A small teaching rover has plain painted steel ends. This piece gives each end a vehicle's face, with the look of twin lamps on either side. Sizes are in mm from the middle of the body's top edge, y across and z up.
- The end wall is flat over y ±72.5, from z -2.4 down.
- Two M3 screws with nuts hold it, at y ±24.3, z -10.5.
- Cooling slots in the wall run over y ±30.5 and begin at z -18. They must stay open.
- No load but light knocks; indoors.
- 1,200 a year, with no tool to pay for.

With no load and no tooling, a flat laser-cut strip is enough. I use 2 mm black acrylic, which contrasts with the painted wall and needs no finishing.

It is 143 mm long, 1 mm short of the flat wall at each end, and 16 mm high with its top edge at z -5.5, clear of the bend. Over the middle 70 mm it narrows to 10.5 mm, so its lower edge stops at z -16, 2 mm above the first cooling slot. It widens again along 45° flanks.

Four 9 mm holes at y ±47 and ±61.5 make the lamps, with the wall's colour showing through. They leave 3.5 mm of acrylic above and below. The screw holes are 3.4 mm and sit 5 mm from the top edge, which leaves 3.3 mm of material in a brittle plastic. The outer corners are rounded to 2 mm.

The model, in CadQuery:

```python
"""Trim strip. Here x runs across and y up, from the middle of the strip's own top edge, 5.5 mm below the body's; its back lies on z = 0."""

import cadquery as cq

M3_CLEAR = 3.4
TRIM_L = 143
TRIM_T = 2
TRIM_H = 16
TRIM_WAIST_H = 10.5
TRIM_WAIST_L = 70
TRIM_CORNER = 2
TRIM_SCREW_Y = 24.3
TRIM_SCREW_DROP = 5
LAMP_D = 9
LAMP_Y = (47, 61.5)


def symmetric(half):
    """An outline from the points of its right half."""
    return [*half, *[(-u, v) for u, v in reversed(half)]]


step = TRIM_H - TRIM_WAIST_H
trim = (
    cq.Workplane("XY")
    .polyline(symmetric([(TRIM_WAIST_L / 2, -TRIM_WAIST_H), (TRIM_WAIST_L / 2 + step, -TRIM_H), (TRIM_L / 2, -TRIM_H), (TRIM_L / 2, 0)]))
    .close()
    .extrude(TRIM_T)
    .edges("|Z and (<X or >X)")
    .fillet(TRIM_CORNER)
    .faces(">Z")
    .workplane(origin=(0, 0, TRIM_T))
    .pushPoints([(way * y, -TRIM_H / 2) for y in LAMP_Y for way in (-1, 1)])
    .hole(LAMP_D)
    .faces(">Z")
    .workplane(origin=(0, 0, TRIM_T))
    .pushPoints([(-TRIM_SCREW_Y, -TRIM_SCREW_DROP), (TRIM_SCREW_Y, -TRIM_SCREW_DROP)])
    .hole(M3_CLEAR)
)

result = trim
```
